A folding crop-spraying quadcopter needs two identical members, one at the front and one at the rear, to tie its left and right frame corners together; that makes 4,000 a year. Measured from the member's middle, the corner pieces have shoulders at 147.3 mm and plugs 28.2 mm wide and 34.8 mm high that reach in to 95 mm, each held by vertical M5 bolts at 101 and 132 mm, 7 mm toward the outer face, while M4 rivet nuts with 6 mm shanks are wanted on top at ±45 and ±72 mm and, at the front only, underneath at ±72 mm, and an arm clip is screwed through the outer face at mid-height with M4 at 111 and 141 mm on one end, the right-hand one as seen from outside. Full rotor thrust bends the member vertically with 81 N m, outdoors among spray chemicals.

The plugs call for a hollow section, so I take 6061-T6 box, 31.75 x 38.1 mm with 1.5 mm walls. Its 28.75 x 35.1 mm inside slides over the plugs with 0.55 and 0.3 mm to spare. Sawn to 294 mm, it stops 0.3 mm short of each shoulder.

The weakest section is at ±72 mm, where 6 mm holes pierce both top and bottom walls. About 1,870 mm³ of section modulus remains there, so 81 N m gives 43 MPa, far below the alloy's yield.

Only the front member needs the lower holes, but drilling both alike keeps one part and one jig. The bolt holes are 5.3 mm and go right through; the 4.5 mm clip holes pierce the outer wall only. Anodising protects it from the spray.

The part in build123d (millimetres):

```python
"""Cross beam."""

from build123d import *

CORNER_X = 175
BEAM_W, BEAM_H, BEAM_WALL, BEAM_R = 31.75, 38.1, 1.5, 2  # 1 1/4 x 1 1/2 inch box section
BEAM_START = 28  # from a corner to the beam's end
FRAME_BOLTS, FRAME_BOLT_OUT = (43, 74), 7  # along a beam from the corner; outward of its middle
RIVET_HOLE = 6
CROSS_NUT_X, KEEPER_X, SIDE_NUT_Y = 72, 45, -102  # rivet nuts, from this beam's middle; the last is for side beams only
CLIP_AT = 49
CLIP_SCREWS = 30
TANK_Y = 44
STOP_Y = 73.5
GUIDE_SCREW_Y, GUIDE_SCREW_Z = -121, 9
CUT = Mode.SUBTRACT
SIDES = (1, -1)
CLIP_HOLES = [CLIP_AT + side * CLIP_SCREWS / 2 for side in SIDES]
GUIDE_NUTS = [(GUIDE_SCREW_Y, side * GUIDE_SCREW_Z) for side in SIDES]
STOP_NUTS = [(TANK_Y + side * STOP_Y, z) for side in SIDES for _, z in GUIDE_NUTS]
FRAME_HOLE = 5.3
CLEAR_M4 = 4.5


def beam_holes(span, side=0):
    """Start, direction, diameter and depth of each hole. The beam lies along x, its outer face toward -y; side: 0 for this beam, 1 and -1 for the frame's right and left beams."""
    top, face, wall, down = BEAM_H / 2, BEAM_W / 2, 3 * BEAM_WALL, (0, 0, -1)
    drilled = [((end * (span - s), -FRAME_BOLT_OUT, top), down, FRAME_HOLE, BEAM_H + 3) for end in SIDES for s in FRAME_BOLTS]
    drilled += [((span - s, -face, 0), (0, 1, 0), CLEAR_M4, wall) for s in CLIP_HOLES]
    if not side:
        return drilled + [((end * x, 0, top), down, RIVET_HOLE, depth) for end in SIDES for x, depth in ((CROSS_NUT_X, BEAM_H + 3), (KEEPER_X, wall))]
    return drilled + [((side * SIDE_NUT_Y, 0, top), down, RIVET_HOLE, wall)] + [((side * y, face, z), (0, -1, 0), RIVET_HOLE, wall) for y, z in GUIDE_NUTS + STOP_NUTS]


def drill_holes(drilled):
    add([Solid.make_cylinder(diameter / 2, depth, Plane(start, z_dir=way)) for start, way, diameter, depth in drilled], mode=CUT)


span = CORNER_X
side = 0

with BuildPart() as tube:
    with BuildSketch(Plane.YZ):
        RectangleRounded(BEAM_W, BEAM_H, BEAM_R)
        RectangleRounded(BEAM_W - 2 * BEAM_WALL, BEAM_H - 2 * BEAM_WALL, BEAM_R - BEAM_WALL, mode=CUT)
    extrude(amount=span - BEAM_START, both=True)
    drill_holes(beam_holes(span, side))

result = tube.part
```
